A levelling lever swings on a robot's elbow shaft, and this part is its bearing housing. Along the 20 mm shaft, from the rear, two ball bearings of 20 x 32 x 7 mm and a 34 mm spacer between their inner rings fill 48 mm, clamped tight from both ends. The lever is a stainless plate 12 mm thick with a 40 mm hole, and lies from 24 to 36 mm. Two rods pull on it, 179 mm from the axis, one in the plane at 3 mm and one at 49 mm, and each bearing may take 0.8 kN. Clamping the inner rings must not load the balls. The joint is wiped with disinfectant, and 150 are built a year.

The rods pull in planes 46 mm apart, so the bearings go to the far ends of a 48 mm sleeve. Each then sits close to one rod, and the pair resists the tilt over 41 mm.

The sleeve is turned from stainless 304, like the lever it is welded to. Its 39.6 mm outside slips into the plate's hole, and a 44 mm collar from 36 mm forward stops it at the right depth.

Welding draws the bore out of shape, so the seats are bored afterwards to N7, the second from the first. The wall is 3.8 mm around the rear seat and 6 mm around the front one, which lies in the collar.

Each seat is 7.05 mm deep for a 7 mm bearing. The shoulders are thus 33.9 mm apart against the 34 mm spacer, and each outer ring keeps 0.05 mm of room. The end clamping goes through the inner rings and spacer, not through the balls. For this the second bearing is pressed in on both its rings at once, with the first held likewise, and stops on the spacer: outer rings driven home on both shoulders would load the balls.

The model, in build123d:

```python
"""Lever hub."""

from build123d import *

ARM_PLANE = 62  # from the lever's front face forward to the middle of the robot's arms
LEAD_IN = 0.5
SEAT_PRESS = 0.02
RING_ROOM = 0.05  # behind each outer ring, so that the end clamping seats the inner rings without overloading the balls
WELD_PLAY = 0.4
ELBOW_BEARING, ELBOW_BEARING_Z = (20, 42, 12, 27), 28  # 6004, the arm's own bearing on the same shaft, and its distance from the arms' middle
SPACER_L = 10
LEVER_T = 12
LEVER_BEARING, LEVER_HUB_D, LEVER_COLLAR_D, LEVER_SHOULDER_D = (20, 32, 7, 23.8), 40, 44, 29  # 6804
LEVER_HUB_L = 48  # both rods pull close to a bearing
ELBOW_STACK = ELBOW_BEARING_Z + ELBOW_BEARING[2]  # outer face of that bearing, from the arms' middle
LEVER_SEAT_DEPTH = LEVER_BEARING[2] + RING_ROOM
LEVER_HUB_Z = -ELBOW_STACK - SPACER_L - LEVER_HUB_L
LEVER_Z = -ARM_PLANE - LEVER_T  # the lever's rear face, from the arms' middle like LEVER_HUB_Z, the hub's rear end


def turned(*points):
    """The half section of a round piece about z, through (diameter, z) or (diameter, z, chamfer)."""
    with BuildSketch(Plane.XZ) as sketch:
        Polygon(*[(p[0] / 2, p[1]) for p in points], align=None)
        for d, z, size in (p for p in points if len(p) == 3):
            chamfer(sketch.vertices().sort_by_distance((d / 2, z, 0))[0], size)
    return sketch.sketch


seat, wide, collar = LEVER_BEARING[1] - SEAT_PRESS, LEVER_SEAT_DEPTH, LEVER_Z + LEVER_T - LEVER_HUB_Z
with BuildPart() as hub:
    revolve(turned((seat, 0, LEAD_IN), (LEVER_HUB_D - WELD_PLAY, 0, LEAD_IN), (LEVER_HUB_D - WELD_PLAY, collar), (LEVER_COLLAR_D, collar), (LEVER_COLLAR_D, LEVER_HUB_L, LEAD_IN), (seat, LEVER_HUB_L, LEAD_IN),
                   (seat, LEVER_HUB_L - wide), (LEVER_SHOULDER_D, LEVER_HUB_L - wide), (LEVER_SHOULDER_D, wide), (seat, wide)), Axis.Z)

result = hub.part
```
